Each arm of a hexacopter plugs into the body by a hollow spigot, which must slide in by hand and carry all the arm's load. Origin at the mouth of the body's socket, x outward.
- Socket: 45 mm bore, 84 mm deep, flat mouth 50 mm square. A 4.9 mm sprung pin with a 10° taper rises from below at x −9.5 and must draw the arm home. A 3 mm key pin at x −70.5 reaches in sideways to radius 20.
- Arm: two nylon half-shells, bonded round the spigot in a 45.4 mm seat from x 4 to 62. Two upright screw bosses, up to 7.6 mm thick, cross it at x 14 and 50.
- A plug holder with a 41.6 mm skirt sits 9 mm deep in the inner end; cables run through.
- Load: 180 N upward at x 574.
- Rain must stay out of the joint.
- Half the arms carry the spigot upside down.
- 600 a year.

The joint must slide often and still hold 103 N m at its mouth. I turn it from 6061-T6 tube, mill the holes and slot, and hard anodise it against wear.

The spigot is 44.93 mm across, 0.07 mm under the bore, and 75 mm long. A 52 mm flange stops on the socket's mouth. The tang runs on to x 60 inside the arm. At its first cross hole, 101 N m on 1,670 mm³ gives 60 MPa even if the shells carry nothing.

The bore is 42 mm but narrows to 38 mm near the mouth. This leaves wall for a groove that holds a 42 × 1.5 mm O-ring at 12 % squeeze, and for the latch hole.

That hole is 4.8 mm wide and lies at x −9.4, 0.1 mm outside the pin's axis. The rising taper therefore bears on one side and pulls the flange home. It and the 7.7 mm boss holes pass through both walls, so the spigot works either way up. A 3.1 mm slot on one side admits the key.

CAD program (build123d, mm):

```python
"""Arm spigot. Its holes go through both walls: anticlockwise arms have it the other way up."""

from build123d import *

ARM_START = 4
ROOT_SCREWS = [(14, 0), (50, 0)]
TANG_HOLE = 7.7
SPIGOT_D, SPIGOT_PLAY, SPIGOT_L, SPIGOT_BORE = 45, 0.07, 75, 42  # 45 H8/f7 once anodised
LAND_BORE, LAND_X = 38, (-13, -1)  # the wall is thick under the O-ring and the latch
TANG_D, TANG_END, SPIGOT_FLANGE_D = 45, 60, 52
SOCKET_L = 84
SOCKET_SCREW_X = (-9.5, 5 - SOCKET_L)
ORING_X = -4
GROOVE_D = 42.35
GROOVE_W = 2
KEY_SLOT_W = 3.1
MATING_X = -70
EAR_T = 2
PLUG_WEB_T = 2
LATCH_X = SOCKET_SCREW_X[0]
CATCH_X = LATCH_X + 0.1
CATCH_HOLE = 4.8


def outline(corners, radius=0):
    """A polygon, its corners rounded."""
    twice_area = sum(a[0] * b[1] - a[1] * b[0] for a, b in zip(corners, [*corners[1:], corners[0]]))
    with BuildSketch() as sketch:
        Polygon(*(corners if twice_area > 0 else corners[::-1]), align=None)
        if radius:
            fillet(sketch.vertices(), radius)
    return sketch.sketch


SPIGOT_R = (SPIGOT_D - SPIGOT_PLAY) / 2
SPIGOT_NOSE = [(SPIGOT_R - 0.4, -SPIGOT_L), (SPIGOT_R, 1 - SPIGOT_L), (SPIGOT_R, 0), (SPIGOT_FLANGE_D / 2, 0)]
SPIGOT_TANG = [(SPIGOT_FLANGE_D / 2, ARM_START), (TANG_D / 2, ARM_START), (TANG_D / 2, TANG_END - 0.5), (TANG_D / 2 - 0.5, TANG_END)]
NOSE_INSIDE = [(SPIGOT_BORE / 2 + 0.3, -SPIGOT_L), (SPIGOT_BORE / 2, 0.6 - SPIGOT_L), (SPIGOT_BORE / 2, LAND_X[0] - 3), (LAND_BORE / 2, LAND_X[0])]
TANG_INSIDE = [(SPIGOT_BORE / 2 + 0.3, TANG_END), (SPIGOT_BORE / 2, TANG_END - 0.6), (SPIGOT_BORE / 2, LAND_X[1] + 3), (LAND_BORE / 2, LAND_X[1])]
PLUG_SEAT = MATING_X + EAR_T
SKIRT_END = PLUG_SEAT + PLUG_WEB_T


def lying_section(corners):
    return outline([(x, radius) for radius, x in corners])


def key_slot():
    with BuildSketch(Plane.XZ) as sketch:
        with Locations((-SPIGOT_L, 0)):
            SlotCenterToCenter(2 * (SPIGOT_L + SKIRT_END), KEY_SLOT_W)
    return sketch.sketch


with BuildPart() as spigot:
    revolve(lying_section([*SPIGOT_NOSE, *SPIGOT_TANG, *TANG_INSIDE, *NOSE_INSIDE[::-1]]), Axis.X)
    with BuildSketch(Plane.YZ.offset(ORING_X)):
        Circle(SPIGOT_D)
        Circle(GROOVE_D / 2, mode=Mode.SUBTRACT)
    extrude(amount=GROOVE_W / 2, both=True, mode=Mode.SUBTRACT)
    with Locations((CATCH_X, 0)):
        Hole(CATCH_HOLE / 2)
    with Locations(*ROOT_SCREWS):
        Hole(TANG_HOLE / 2)
    extrude(key_slot(), -SPIGOT_D, mode=Mode.SUBTRACT)

result = spigot.part
```
